Needed: a dinner plate for a toy dishwasher, 10,000 a year, two in each set.
- It stands upright in a slot 78 mm long and 9.5 mm wide, cut in a 4 mm board, and must not flop over.
- Above the board's top face, 138 mm is free. The plate must lift straight up out of its slot within that height.
- A cabinet wall is 78 mm to one side of the slot's middle; the next slot is 29 mm away.
- It should look and handle like a plate on a table, and hold toy food.
- Children from three drop it, bang it and chew it, so it has no sharp edges and no parts to come off.

The free height settles the diameter. A plate is out of its slot only when its full diameter stands above the board, so 137 mm leaves 1 mm under the 138. The wall would allow more.

It is one piece of 9 mm MDF, routed and painted, with nothing to come off. The 9 mm thickness leaves 0.5 mm of play in the slot, so the plate goes in easily and leans about 6 degrees at most. It rests on both ends of the slot, with its rim about 12 mm deep.

A well 102 mm across and 4.5 mm deep makes it a plate and leaves 4.5 mm of floor. The rim around it is 17.5 mm wide and keeps the full thickness where the slot holds it. The rim's edges have a 4 mm radius on both faces, which suits small hands and guides the plate into the slot. The well's corner has a 3 mm radius, so paint doesn't gather there.

CAD program (CadQuery, mm):

```python
"""Large plate."""

import cadquery as cq

SMALL_R = 1
PLATE_T, PLATE_R, WELL_DEEP, WELL_R = 9, 4, 4.5, 3
LARGE_D = 137
LARGE_WELL = 102

d = LARGE_D
well_d = LARGE_WELL

well = (
    cq.Workplane("XY", origin=(0, 0, PLATE_T - WELL_DEEP))
    .circle(well_d / 2)
    .extrude(WELL_DEEP)
    .faces("<Z")
    .edges()
    .fillet(WELL_R)
)

result = (
    cq.Workplane("XY")
    .circle(d / 2)
    .extrude(PLATE_T)
    .edges("%CIRCLE")
    .fillet(PLATE_R)
    .cut(well)
    .faces(">Z")
    .edges(cq.selectors.RadiusNthSelector(0))
    .fillet(SMALL_R)
)
```
